Keep the solder side of a mains power board from reaching the earthed steel floor beneath it. One per module, 20,000 a year, at up to 45 °C outside air and warmer inside.

Positions are (u, v) in mm: u rearward from the case's front, v across from its middle. The part of the board to cover spans u 20.8 to 185 and v ±37.5, and its underside is 4.2 above the floor. The floor is flat to v ±40.4. Board posts, 4.2 across, stand at (24.8, −33.5), (24.8, −17), (24.8, 33.5), (91, 16.5), (153, −33.5), (155.5, 33.5) and (196, −33.5). An earth stud on a raised seat about 11 across is at (26.5, −2); its lead is already connected at both ends and leaves toward the front. Screw heads under the board hang down 2.4.

Only 1.8 remains between the lowest screw heads and the steel, so a thin film is the natural barrier. Self-adhesive, flame-retardant PET, 0.25 thick, takes little of that and stays put while the board goes in.

The sheet is 164.2 × 79. It reaches 2 past the board's long edges and stops 0.9 short of the floor's bends, so it lies flat.

Post holes are 5.4, which gives 0.6 all round. At the front post row a closed hole would leave a web of only 1.1, which would tear, so these holes open to the edge. The 12.4 notch round the earth stud opens too, because the film cannot be threaded over a lead fixed at both ends. The post at u 196 lies beyond the film. A steel-rule die cuts the outline and openings in one stroke.

The model, in FreeCAD:

```python
"""Floor liner."""

import FreeCAD as App
import Part
from FreeCAD import Vector

EARTH_STUD = (26.5, -2)
STANDOFF_D = 4.2
LINER_T = 0.25
LINER_HV = 39.5
BOARD_FRONT = 20.8
BOARD_REAR = 185
EARTH_NOTCH = 12.4
BOARD_SCREWS = [(24.8, -17), (24.8, 33.5), (155.5, 33.5), (153, -33.5), (196, -33.5), (24.8, -33.5), (91, 16.5)]


def liner_blank():
    """Insulating film in the board's plane."""
    film = Part.makeBox(
        BOARD_REAR - BOARD_FRONT, 2 * LINER_HV, LINER_T, Vector(BOARD_FRONT + 0.2, -LINER_HV, 0)
    )
    corners = [e for e in film.Edges if e.BoundBox.ZLength > LINER_T / 2]
    return film.makeFillet(1, corners)


liner = liner_blank()
for (u, v), d in [(EARTH_STUD, EARTH_NOTCH), *[(at, STANDOFF_D + 1.2) for at in BOARD_SCREWS]]:
    r = d / 2
    if u < 2 * BOARD_FRONT:  # the front holes are open to the edge
        opened = 6
        arc = Part.Arc(Vector(u, v - r, 0), Vector(u + r, v, 0), Vector(u, v + r, 0)).toShape()
        sides = Part.makePolygon([
            Vector(u, v + r, 0),
            Vector(u - opened, v + r, 0),
            Vector(u - opened, v - r, 0),
            Vector(u, v - r, 0),
        ])
        hole = Part.Face(Part.Wire([arc, *sides.Edges])).extrude(Vector(0, 0, LINER_T))
    else:
        hole = Part.makeCylinder(r, LINER_T, Vector(u, v, 0))
    liner = liner.cut(hole)

result = liner
Part.show(result)
```
